This part joins a vacuum gripper's housing to a robot wrist and alone carries gripper and load. Datum: the tool axis and the housing's flat top.

- Wrist: 63 mm face, 31.5 H7 bore, seven M6 threads every 45° on a 50 mm circle, and a 6 mm pin hole in the eighth place, at (0, 25).
- Housing: four M6 threads at (±12.5, ±24.5), a central recess 40 H9 and 6.5 mm deep, and a 6.2 mm pin hole at (0, 25).
- A gauge on the housing rises 44 mm and reaches to 28 mm from the axis. It must clear the wrist and its screw heads.
- Wrist face at most 80 mm above the housing.
- Load: 60 N m of bending from any side, with 300 N of pull, over many cycles.
- The housing's screws are tightened to 8 N m before the wrist is attached.
- 1,000 a year, indoors.

Bending decides the form. A shaft of 30 mm with a 20 mm bore has a section modulus of 2,127 mm³, so 60 N m gives 28 MPa. The foot bends more than the shaft: its 5 mm plate continues as a 6 mm spigot in the housing's recess, which makes it 11 mm thick under the shaft.

The length of 60 mm leaves almost 16 mm between gauge and wrist face. Under the 5 mm flange the root has a 3 mm radius, which stays 2 mm inside the ring of screw heads. Four 6.4 mm holes in the flange let a straight 5 mm key reach the foot screws.

I turn it from aluminium 6061-T6, with both faces and spigots in one chucking so that they run true. Milling then shapes the 44 x 71 mm foot and drills the patterns. The root at the foot has only a 1 mm radius, and an endurance test must prove it.

CAD program (build123d, mm):

```python
"""Stem."""

from math import cos, radians, sin
from build123d import *

CLEARANCE = {2: 2.2, 3: 3.4, 4: 4.5, 5: 5.5, 6: 6.6}
LEAD_IN = 0.5
STEM_H, STEM_D, STEM_BORE, STEM_ROOT_R = 60, 30, 20, 1
FLANGE_D, FLANGE_T, FLANGE_PCD = 63, 5, 50
FLANGE_ROOT_R = 3  # under the flange, inside the ring of screw heads
ROBOT_SPIGOT_D = 31.47
ROBOT_SPIGOT_H = 3
FLANGE_SCREWS = [(FLANGE_PCD / 2 * sin(radians(a)), FLANGE_PCD / 2 * cos(radians(a))) for a in range(45, 360, 45)]
PIN_AT, PIN_HOLE_D = (0, FLANGE_PCD / 2), 5.98  # 0.016 to 0.032 tight on an m6 pin
FOOT_L, FOOT_W, FOOT_T, FOOT_R = 44, 71, 5, 3
FOOT_SCREWS = [(x, y) for x in (-12.5, 12.5) for y in (-24.5, 24.5)]
DRIVER_HOLE_D = 6.4  # in the flange over each foot screw, for a straight 5 mm hexagon blade
FOOT_SPIGOT_D = 39.93
FOOT_SPIGOT_H = 6


def half_section(points):
    """The outline (radius, height) of a piece that is round about z."""
    with BuildSketch(Plane.XZ) as sketch:
        with BuildLine():
            Polyline(*points, close=True)
        make_face()
    return sketch.sketch


top, bore = STEM_H + ROBOT_SPIGOT_H, STEM_BORE / 2
with BuildPart() as stem:
    with BuildSketch():
        RectangleRounded(FOOT_L, FOOT_W, FOOT_R)
    extrude(amount=FOOT_T)
    revolve(half_section([(0, -FOOT_SPIGOT_H), (FOOT_SPIGOT_D / 2 - LEAD_IN, -FOOT_SPIGOT_H), (FOOT_SPIGOT_D / 2, LEAD_IN - FOOT_SPIGOT_H),
                          (FOOT_SPIGOT_D / 2, 0), (STEM_D / 2, 0), (STEM_D / 2, STEM_H - FLANGE_T), (FLANGE_D / 2, STEM_H - FLANGE_T),
                          (FLANGE_D / 2, STEM_H), (ROBOT_SPIGOT_D / 2, STEM_H), (ROBOT_SPIGOT_D / 2, top - LEAD_IN),
                          (ROBOT_SPIGOT_D / 2 - LEAD_IN, top), (0, top)]), Axis.Z)
    for end, radius in ((0, STEM_ROOT_R), (-1, FLANGE_ROOT_R)):
        fillet(stem.edges().filter_by(GeomType.CIRCLE).filter_by(lambda e: abs(e.radius - STEM_D / 2) < 0.01).sort_by(Axis.Z)[end], radius)
    with Locations((0, 0, top)):
        Hole(bore)
    with Locations((*PIN_AT, STEM_H)):
        Hole(PIN_HOLE_D / 2)
    with Locations(*[(x, y, STEM_H) for x, y in FLANGE_SCREWS], *[(x, y, FOOT_T) for x, y in FOOT_SCREWS]):
        Hole(CLEARANCE[6] / 2, FLANGE_T)
    with Locations(*[(x, y, STEM_H) for x, y in FOOT_SCREWS]):
        Hole(DRIVER_HOLE_D / 2, FLANGE_T)

result = stem.part
```
